- Lower half of a two-key radio remote, carried on a neck strap and used with one hand.
- Datum: the underside, at the middle of the case.
- Upper shell: 96 x 31.5 mm outside with 6 mm corners and 1.5 mm walls. It meets this part 15 mm up.
- Its long walls have shallow grooves inside, 20 mm either side of the middle. Their ledges lie 16.8 mm up.
- Cell holder: 52 x 24.5 x 12 mm, on the centre line, its middle 17.5 mm toward the strap. Its underside is 4.9 mm up. Two 1.6 x 5 mm screws sit 12 mm either side of its middle lengthwise and 5.75 mm sideways, diagonally.
- The case is opened for new cells without tools, many times.
- Strap cord: up to 2 mm.
- Room: 110 mm long, 35 mm wide.
- 200 a year.

Repeated opening without tools calls for sprung catches, and printed PA12 can bend that often. Powder printing also forms the slots round them without a mould.

The shell has 1.5 mm walls. A lip 1 mm thick and 4 mm high locates the upper half with 0.2 mm of play.

Four catches stand on tabs 8 mm wide and 1 mm thick, cut free down to 6 mm below the joint. Each must give way by 0.4 mm over 7.8 mm of length: 1.5 x 1 x 0.4 / 7.8² is a strain of 1%. On the lip alone the tabs would be too short for that. The barbs slope both ways, so the halves pull apart as they push together. The tabs have 0.8 mm to the cell holder.

Two 8 mm bosses carry the holder. The strap's eye is a 1.8 mm bar at one end, with an opening of 2.2 x 9 mm.

The model, in CadQuery:

```python
"""Remote base."""

import cadquery as cq

HOLDER_SCREW = (1.6, 5, 3, 1.3)
BOSS_D = 5
WALL = 1.5
LIP_T = 1
LIP_H = 4
LIP_PLAY = 0.2
BARB_H = 2.2
PRINT_GAP = 0.5
BARB = 0.6
BARB_L = 8
TAB_ROOT = 6
TABS_AT = (-20, 20)
REMOTE_L, REMOTE_W, REMOTE_R, REMOTE_EDGE, REMOTE_SPLIT, EYE_L = 100, 31.5, 6, 4, 15, 4
REMOTE_HOLDER_AT = (-15.5, 0, 4.9)
CELL_PITCH = 11.5
HOLDER_HOLE_X = 12
MIN = (True, True, False)
REMOTE_SIZE = (REMOTE_L - EYE_L, REMOTE_W, REMOTE_R, REMOTE_EDGE)
REMOTE_HOLDER = (REMOTE_HOLDER_AT[0] - EYE_L / 2, REMOTE_HOLDER_AT[1], REMOTE_HOLDER_AT[2])


def holder_holes(cells):
    return [(side * HOLDER_HOLE_X, side * (cells - 1) * CELL_PITCH / 2) for side in (-1, 1)]


def block(size, z, height, inset):
    """The case's outline drawn in by inset, as a block that stands on z."""
    return (
        cq.Workplane("XY", origin=(0, 0, z))
        .box(size[0] - 2 * inset, size[1] - 2 * inset, height, centered=MIN)
        .edges("|Z")
        .fillet(size[2] - inset)
    )


def pebble(size, split, inset=0.0):
    """A case's rounded outside up to the split, or with inset the room in it."""
    return block(size, inset, split - inset, inset).faces("<Z").edges().fillet(size[3] - inset)


def rim(size, z, height, inset, t):
    """A band of width t along the case's outline, drawn in by inset."""
    return block(size, z, height, inset).cut(block(size, z, height, inset + t))


def ridges(size, z, out, start, end, ramp):
    """Ridges that stand out of a lip's long sides from start to end; ramp: how far their underside rises."""
    root, ledge = size[1] / 2 - WALL - LIP_PLAY, z + LIP_H - BARB_H
    tip = root + out
    return (
        cq.Workplane("YZ", origin=(start, 0, 0))
        .polyline([(root - 0.3, ledge - ramp), (root, ledge - ramp), (tip, ledge), (tip, ledge + 0.3), (root - 0.3, z + LIP_H)])
        .close()
        .extrude(end - start)
        .mirror("XZ", union=True)
    )


lip = REMOTE_W / 2 - WALL - LIP_PLAY - LIP_T / 2
base = (
    pebble(REMOTE_SIZE, REMOTE_SPLIT)
    .cut(pebble(REMOTE_SIZE, REMOTE_SPLIT, WALL))
    .union(rim(REMOTE_SIZE, REMOTE_SPLIT - 2, 2, WALL / 2, WALL / 2 + LIP_PLAY + LIP_T))
    .union(rim(REMOTE_SIZE, REMOTE_SPLIT, LIP_H, WALL + LIP_PLAY, LIP_T))
)

# each catch stands on a spring tab, free of lip and wall
tabs = [(x, side * lip) for x in TABS_AT for side in (-1, 1)]
tab_plane = cq.Workplane("XY", origin=(0, 0, REMOTE_SPLIT - TAB_ROOT)).pushPoints(tabs)
foot_plane = cq.Workplane("XY", origin=(0, 0, REMOTE_SPLIT - TAB_ROOT - 2)).pushPoints(tabs)
base = (
    base.cut(tab_plane.box(BARB_L + 2 * PRINT_GAP, LIP_T + 2 * PRINT_GAP, TAB_ROOT + LIP_H, centered=MIN, combine=False))
    .union(foot_plane.box(BARB_L, LIP_T + 2 * PRINT_GAP, 2, centered=MIN))
    .union(tab_plane.box(BARB_L, LIP_T, TAB_ROOT + LIP_H, centered=MIN))
)

# The remote's four catches. They ramp both ways, and each lets go at 5 N.
for x in TABS_AT:
    base = base.union(ridges(REMOTE_SIZE, REMOTE_SPLIT, BARB, x - BARB_L / 2, x + BARB_L / 2, BARB))

holder = cq.Workplane("XY", origin=REMOTE_HOLDER).pushPoints(holder_holes(2))
base = base.union(holder.circle(BOSS_D / 2 + 1.5).extrude(-(REMOTE_HOLDER_AT[2] - 0.5)))
base = base.cut(holder.circle(HOLDER_SCREW[3] / 2).extrude(-4.1))

# eye for the neck strap
eye = (
    cq.Workplane("XY", origin=(-REMOTE_SIZE[0] / 2 - EYE_L, 0, REMOTE_SPLIT - 8))
    .box(EYE_L + 1, 14, 5, centered=(False, True, False))
    .edges("|Z and <X")
    .fillet(3)
)
slot = (
    cq.Workplane("XY", origin=(-REMOTE_SIZE[0] / 2 - EYE_L + 1.8, 0, REMOTE_SPLIT - 8))
    .box(EYE_L + 1 - 1.8, 9, 5, centered=(False, True, False))
    .edges("|Z and <X")
    .fillet(1)
)

result = base.union(eye.cut(slot))
```
